- At the rear of a router spindle, this box shelters the 520 V motor terminals and the sensor wiring from wood dust (IP55).
- Datum: shaft axis and the rear plate's face; (x, z) seen from behind, x right, z up.
- Rear plate, earthed: M3 threads, free of anodising, at (38, 5), (80, 5), (38, 82), (80, 82), (80, −47), (80, −82), (−23, −47), (−23, −82); a 1 mm gasket, squeezed to 0.8.
- Inside: terminal block 32×14, 16 high, at (59, 19); motor leads at (57.5, 55.6); earth screw at (73, 72).
- Customer's power receptacle at (59, 33): opening Ø37, four M4 threads on a 36 mm square.
- Ten-pin receptacle at (−9.5, −64.5) and a spare place at (40, −64.5): Ø20, M2.5 threads on a 19.8 mm square.
- Cable gland M12×1.5 at (45.5, −30).
- Stay within x ±84, z ±86, and clear of a Ø63 cap on the axis.
- Quantity: 300 a year.

The terminals sit beside the cap and the sensor plugs below it, so the box is a tall part and a wide foot, joined by a 25 mm neck. Its edge at x 34 passes the cap's flange with 2.5 mm to spare.

I mill it from one piece of aluminium 6061-T6 and anodise it; 300 a year need no mould. The room is 37 mm deep, and its inside corners have at least 6.5 mm radius, so a 12 mm cutter reaches the floor.

Walls are 4 mm. The floor is 8 mm because it carries all the threads. With a raised 0.5 mm pad under the power receptacle, the M4 threads are 8.5 mm long, just over two diameters.

The eight screws run the full depth of the box, seven of them in the outer corners and one in a boss on the long wall. At the corners 2 mm of metal separates each hole from the room, so dust cannot enter along the screws.

The box stands on rubber, and anodising insulates. Anodised all over, it would have no sure earth, and a loose 520 V lead could make it live. So I keep the floors of the eight Ø6.5 counterbores and all threads free of anodising, with plugs in the holes during the bath. The screws then bond the box to the rear plate, and the power receptacle's shell to the box.

The part in CadQuery (millimetres):

```python
"""Terminal box."""

import cadquery as cq

EDGE = 0.4  # chamfer or round on edges that a hand meets


def square(side, x=0, z=0):
    return [(x + i * side / 2, z + k * side / 2) for i in (-1, 1) for k in (-1, 1)]


WIDTH = 168
HEIGHT = 172
SIDE, TOP = WIDTH / 2, HEIGHT / 2
FLANGE_HOLES = 19.8
BOX_L, BOX_WALL, BOX_FLOOR = 46, 4, 8
BOX_LEFT, NECK_LEFT, NECK_RIGHT, NECK_TOP, NECK_FOOT = -27, 34, 59, 1, -43
NECK_R = 5.5  # inside corners for a long cutter
BOX_OUTLINE = [(SIDE, TOP, EDGE), (NECK_LEFT, TOP, EDGE), (NECK_LEFT, NECK_FOOT, NECK_R), (BOX_LEFT, NECK_FOOT, EDGE), (BOX_LEFT, -TOP, EDGE), (SIDE, -TOP, EDGE),
               (SIDE, NECK_FOOT, EDGE), (NECK_RIGHT, NECK_FOOT, NECK_R), (NECK_RIGHT, NECK_TOP, NECK_R), (SIDE, NECK_TOP, 2)]
ROOM_X = [BOX_LEFT + BOX_WALL, NECK_LEFT + BOX_WALL, NECK_RIGHT - BOX_WALL, SIDE - BOX_WALL]
ROOM_Z = [BOX_WALL - TOP, NECK_FOOT - BOX_WALL, NECK_TOP + BOX_WALL, TOP - BOX_WALL]
BOX_ROOM = [(ROOM_X[i], ROOM_Z[k], r) for i, k, r in [(3, 3, 9), (1, 3, 9), (1, 1, 8), (0, 1, 9), (0, 0, 9), (3, 0, 9), (3, 1, 9), (2, 1, 8), (2, 2, 8), (3, 2, 9)]]
BOX_BOSS = (ROOM_X[1], ROOM_Z[2])
BOX_SCREWS = [BOX_BOSS] + [(x, z) for x, z, r in BOX_ROOM if r == 9]
POWER_AT, POWER_D, POWER_PAD, PAD_T, POWER_HOLES = (59, 33), 37, 44, 0.5, 36
SIGNAL_AT, BLANK_AT, GLAND_AT = (-9.5, -64.5), (40, -64.5), (45.5, -30)
GASKET_T = 1
RECEPTACLE_BORE = 20
GASKET_SET = 0.8 * GASKET_T  # the rubber gaskets are squeezed by a fifth


def rear_face(y=0):
    """A plane across the axis that is drawn on in x and z; it looks to the rear."""
    return cq.Workplane("XZ", origin=(0, y, 0))


def round_corner(sketch, x, y, radius):
    corner = cq.selectors.NearestToPointSelector((x, y, 0))
    return sketch.reset().vertices(corner).fillet(radius).reset()


def rounded(corners):
    points = [corner[:2] for corner in corners]
    outline = cq.Sketch().polygon(points + points[:1])
    for x, y, radius in corners:
        outline = round_corner(outline, x, y, radius)
    return outline


def box_room():
    boss_r = 3.7
    x, z = BOX_BOSS
    room = rounded(BOX_ROOM).push([BOX_BOSS]).circle(boss_r, mode="s")
    for side in (-1, 1):
        room = round_corner(room, x, z + side * boss_r, 6.5)
    return room


power_pad = (
    rear_face(-BOX_L)
    .center(*POWER_AT)
    .rect(POWER_PAD, POWER_PAD)
    .extrude(PAD_T)
    .edges("|Y")
    .fillet(3)
)

piece = (
    rear_face(-GASKET_SET)
    .placeSketch(rounded(BOX_OUTLINE))
    .extrude(BOX_L - GASKET_SET)
    .union(power_pad)
    .cut(rear_face(BOX_FLOOR - BOX_L).placeSketch(box_room()).extrude(-BOX_L))
)

# power opening and power receptacle screws, M4
pad_face = rear_face(-BOX_L - PAD_T)
piece = piece.copyWorkplane(pad_face).pushPoints([POWER_AT]).hole(POWER_D, BOX_FLOOR + PAD_T)
piece = piece.copyWorkplane(pad_face).pushPoints(square(POWER_HOLES, *POWER_AT)).hole(4, BOX_FLOOR + PAD_T)

# box screws; the counterbore floors and all threads are kept free of anodising, so the screws earth the box
back = rear_face(-BOX_L)
piece = piece.copyWorkplane(back).pushPoints(BOX_SCREWS).cboreHole(3.4, 6.5, 4, BOX_L)

# receptacle bores
piece = piece.copyWorkplane(back).pushPoints([SIGNAL_AT, BLANK_AT]).hole(RECEPTACLE_BORE, BOX_FLOOR)

# gland, M12 x 1.5
piece = piece.copyWorkplane(back).pushPoints([GLAND_AT]).hole(12, BOX_FLOOR)

# flange screws, M2.5
flange_screws = square(FLANGE_HOLES, *SIGNAL_AT) + square(FLANGE_HOLES, *BLANK_AT)
piece = piece.copyWorkplane(back).pushPoints(flange_screws).hole(2.5, BOX_FLOOR)

result = piece
```
